Near its top, the right post of a roller door and the cover in front of it have to be held against the machine's end wall by a part that can be taken off whenever the cover is. Taking as datum the line where the plane of the cover's outer side, which laps over the post's and lies 1.5 outside it, meets the wall, 1887 above the floor, post and cover stand 76 out from the wall and reach 100 toward the passage, and the wall has two captive M6 nuts 50 away on the other side, 20 above and below the datum. A push of 120 N in the middle of the curtain's wind bar brings at most 60 N outward on this post; the part must stay out of the passage and within 100 above and below the datum, beside a doorway where people pass, and 240 are needed a year.

The part has to go from the wall, along the post's side and over its face, which makes a Z of three flats. It is laser-cut from S235, 3 thick, folded twice and powder-coated.

The foot is 70 long with two 6.6 holes at 50. The web is as deep as the post, 76, so the lip lies on the cover's face. The lip reaches 65 over it and ends 35 before the passage.

The weakest section is the foot at its holes. With 60 N at the lip's end the lever is 65 + 50 = 115, and 65 - 2 x 6.6 = 51.8 of width remains: 60 x 115 / (51.8 x 3² / 6) = 89 MPa, against a yield of 235.

The bracket sits at head height beside a doorway, so its corners are rounded to 6 and its edges tumbled. The lip's upper corner is cut off at a slant. Two bolts free the bracket.

The part in OpenSCAD (millimetres):

```openscad
// Post bracket. A Z: its foot is bolted to the wall, and its lip holds the right post and its cover against it.

$fn = 96;

POST_D = 76;
CLEAT_T = 3;
CLEAT_PITCH = 40;
ZED_FOOT = 70;
ZED_LIP = 65;
ZED_H = 65;
ZED_TAPER = [45, 28];
ZED_HOLE = 50;
ZED_CORNER = 6;
CLEAR_6 = 6.6;  // clearance hole for M6
eps = 0.01;

function row_of(count, pitch) = [for (k = [0 : count - 1]) (k - (count - 1) / 2) * pitch];

function arc(centre, r, from, to, steps = $fn / 4) =
    [for (k = [0 : steps]) let (a = from + (to - from) * k / steps) centre + r * [cos(a), sin(a)]];

// Holes along y that reach so far to both sides of their places.
module holes(d, places, reach = 4) {
    for (p = places)
        translate(p) rotate([90, 0, 0]) cylinder(d = d, h = 2 * reach, center = true);
}

// The section of bent sheet, with an inner bend radius of t; its ends run past the outline.
module folded(t) {
    foot_bend = [2 * t, -2 * t];
    lip_bend = [-t, t - POST_D];
    polygon(concat(
        [[ZED_FOOT + eps, 0]],
        arc(foot_bend, 2 * t, 90, 180),
        arc(lip_bend, t, 0, -90),
        [[-ZED_LIP - eps, -POST_D], [-ZED_LIP - eps, -POST_D - t]],
        arc(lip_bend, 2 * t, -90, 0),
        arc(foot_bend, t, 180, 90),
        [[ZED_FOOT + eps, -t]]
    ));
}

// The bracket seen from the front, with its lip tapered at the top.
module outline() {
    run = ZED_TAPER[0];
    fall = ZED_TAPER[1];
    top = ZED_H / 2;
    offset(r = ZED_CORNER) offset(delta = -ZED_CORNER)
        polygon([
            [-ZED_LIP, -top], [ZED_FOOT, -top], [ZED_FOOT, top],
            [run - ZED_LIP, top], [-ZED_LIP, top - fall]
        ]);
}

difference() {
    intersection() {
        linear_extrude(ZED_H + 2 * eps, center = true) folded(CLEAT_T);
        translate([0, eps, 0]) rotate([90, 0, 0])
            linear_extrude(POST_D + CLEAT_T + 2 * eps) outline();
    }
    holes(CLEAR_6, [for (z = row_of(2, CLEAT_PITCH)) [ZED_HOLE, 0, z]]);
}
```
